- Right half of a medical cart's cover; a left half meets it at x = 0.
- Datum: floor, on the robot arm's vertical axis; x right, y to the back.
- Fixing points, M4: side spacers ending at x = 168.9, at y = -85 and 68, z = 270, 560 and 770; a rear plate at y = 357 that leans 2.6° forward toward the side, at x = 25, z = 240, 500 and 620.
- Passing through: arm base 140 mm across at y = 0; column 38.1 mm at y = 200; a 20 mm cable grommet at y = 256.
- Front panel: 248 mm wide, z = 300 to 950, corner radius 52.
- Rear sockets: a field 184 by 50 mm round z = 400.
- Inside: frame up to z = 835 as far back as y = 98; chassis plate at z = 200 to 213.
- Above: the arm turns from z = 1003, a collar on the column from z = 846.
- Fan-cooled electronics inside; spills outside. 120 a year.

A cover this large at 120 a year points to vacuum forming, in flame-retardant ABS sheet of 6 mm. Forming stretches it from about 0.36 to 0.71 m², which leaves the drawn 3 mm on average. Split at the middle, each half is an open tray that lifts off its mould sideways. The walls lean 2.6° for that, which the rear plate already allows, and the edges are rounded at 33 mm so the sheet doesn't thin too much there.

The top has two levels. At the front it reaches z = 981, over the frame and under the arm. Behind the frame it drops to about 831 at the column, below the collar. The side leans in by 8° above a soft crease.

Openings are routed after forming: 1.5 mm of room round base and column, closed by silicone profiles glued to these, 1 mm round the front panel. The halves stand 0.6 mm apart, for a seal. The lower edge ends at z = 203, over the chassis plate's rim. In the back wall, 39 holes of 7 mm give 15 cm² for air.

The part in CadQuery (millimetres):

```python
"""Right shell."""

import math
import cadquery as cq

BASE_R = 70
CLEAR = {2: 2.4, 2.5: 2.9, 3: 3.4, 4: 4.5, 5: 5.5, 6: 6.6, 8: 9, 10: 11, 12: 13.5}


def holes(diameter, spots, z0, z1):
    """Cutters for holes along z from z0 to z1."""
    return cq.Workplane("XY", origin=(0, 0, z0)).pushPoints(spots).circle(diameter / 2).extrude(z1 - z0)


POST = 31.75
POST_X = 107
POST_YS = (-85, 68)
COLUMN_Y = 200
COLUMN = 38.1
BACK_Y, SHELL_WALL, SHELL_DRAFT = 360, 3, 2.6  # the covers' back wall; each half leans by its draft
INLET_Z = 400
INLET_WINDOW = (184, 50)
INLET_WINDOW_R = 8
BACK_SCREWS = [(25, z) for z in (240, 500, 620)]
SPACER = 45
RIVET_NUT_HEAD = 1
SHELL_SCREW_ZS = (270, 560, 770)

SHELL_SEAM, SHELL_EDGE_R, SHELL_BOTTOM, DECK_Z = 0.6, 33, 203, 981
SHELL_HALF = POST_X + POST / 2 + RIVET_NUT_HEAD + SPACER + SHELL_WALL
SHELL_SIDE = [(-148, 100, 0), (-148, 964, 38), (-30, DECK_Z, 200), (90, DECK_Z, 42), (158, 838, 36), (BACK_Y, 806, 120), (BACK_Y, 100, 0)]  # (y, z, corner radius)
SHELL_LEAN, SHELL_CREASE_Z, SHELL_CREASE_SLOPE, SHELL_CREASE_R = 8, 836, 20, 150  # the side leans in above a rising crease
VENT, VENT_XS, VENT_ZS = 7, (109, 120, 131), (*range(260, 309, 12), *range(584, 621, 12), *range(664, 701, 12))  # air for controller and computer, through the back wall
PANEL_HALF = 124
PANEL_TOP = 950
PANEL_BOTTOM = 300
PANEL_R = 52
PANEL_FACE = POST_YS[0] - POST / 2 - RIVET_NUT_HEAD - SPACER - SHELL_WALL
BASE_HOLE, COLUMN_HOLE, LEAD_HOLE, LEAD_HOLE_Y = 2 * BASE_R + 3, COLUMN + 3, 20, 256


def side_outline(corners, inset=0):
    """A wire in the YZ plane through (y, z, corner radius), moved in by inset."""
    face = cq.Face.makeFromWires(cq.Wire.makePolygon([cq.Vector(0, y, z) for y, z, _ in corners], close=True))
    for y, z, radius in corners:
        if radius:
            corner = min(face.Vertices(), key=lambda v: (v.Center() - cq.Vector(0, y, z)).Length)
            face = face.fillet2D(radius, [corner])
    wire = face.outerWire()
    return wire.offset2D(-inset, "intersection")[0] if inset else wire


def cart_half(inset=0):
    """The right half of the cart's body as a solid, running on below its hem."""
    width = SHELL_HALF - inset
    inner = side_outline(SHELL_SIDE, inset)
    outer = inner.offset2D(-width * math.tan(math.radians(SHELL_DRAFT)), "intersection")[0]
    body = cq.Workplane(obj=cq.Solid.makeLoft([inner, outer.translate(cq.Vector(width, 0, 0))], True))

    lean = (
        cq.Location((SHELL_HALF, 0, SHELL_CREASE_Z))
        * cq.Location((0, 0, 0), (1, 0, 0), SHELL_CREASE_SLOPE)
        * cq.Location((0, 0, 0), (0, 1, 0), 90 - SHELL_LEAN)
        * cq.Location((0, 0, -inset))
    )
    body = body.cut(cq.Workplane(cq.Plane(lean)).rect(3000, 3000).extrude(500))

    slope = math.radians(SHELL_CREASE_SLOPE)
    crease = cq.selectors.ParallelDirSelector(cq.Vector(0, math.cos(slope), math.sin(slope)))
    body = body.edges(crease).fillet(SHELL_CREASE_R - inset)

    # the rim of the side: edges that belong to only one of its faces
    sides = body.faces().filter(lambda f: f.normalAt().x > 0.9).vals()
    edges = [e for f in sides for e in f.Edges()]
    rim = [e for e in edges if e.Center().z > 110 and sum(e.isSame(other) for other in edges) == 1]
    return body.newObject(rim).fillet(SHELL_EDGE_R - inset)


def panel_opening():
    return (
        cq.Workplane("XZ", origin=(0, PANEL_FACE, (PANEL_TOP + PANEL_BOTTOM) / 2))
        .rect(2 * (PANEL_HALF + 1), PANEL_TOP - PANEL_BOTTOM + 2)
        .extrude(-40)
        .edges("|Y")
        .fillet(PANEL_R + 1)
    )


def make_right_shell():
    side_screws = (
        cq.Workplane("YZ", origin=(SHELL_HALF, 0, 0))
        .pushPoints([(y, z) for y in POST_YS for z in SHELL_SCREW_ZS])
        .circle(CLEAR[4] / 2 + 0.25)
        .extrude(5, both=True)
    )
    # the top row has no middle vent
    vents = [(x, z) for x in VENT_XS for z in VENT_ZS if (x, z) != (VENT_XS[1], VENT_ZS[-1])]
    back_holes = (
        cq.Workplane("XZ", origin=(0, BACK_Y - SHELL_WALL, 0))
        .pushPoints(vents)
        .circle(VENT / 2)
        .pushPoints(BACK_SCREWS)
        .circle(CLEAR[4] / 2 + 0.25)
        .extrude(2 * SHELL_WALL, both=True)
        .rotate((0, BACK_Y - SHELL_WALL, 0), (0, BACK_Y - SHELL_WALL, 1), -SHELL_DRAFT)
    )
    inlet_window = (
        cq.Workplane("XZ", origin=(0, BACK_Y, INLET_Z))
        .rect(*INLET_WINDOW)
        .extrude(15)
        .edges("|Y")
        .fillet(INLET_WINDOW_R)
    )
    return (
        cart_half()
        .cut(cart_half(SHELL_WALL))
        .intersect(
            cq.Workplane("XY", origin=(SHELL_SEAM / 2, 0, SHELL_BOTTOM))
            .box(400, 1000, 1000, centered=(False, True, False))
        )
        .cut(panel_opening())
        .cut(holes(BASE_HOLE, [(0, 0)], 940, DECK_Z + 5))
        .cut(holes(COLUMN_HOLE, [(0, COLUMN_Y)], 810, 860))
        .cut(holes(LEAD_HOLE, [(0, LEAD_HOLE_Y)], 810, 860))
        .cut(side_screws)
        .cut(back_holes)
        .cut(inlet_window)
    )


result = make_right_shell()
```
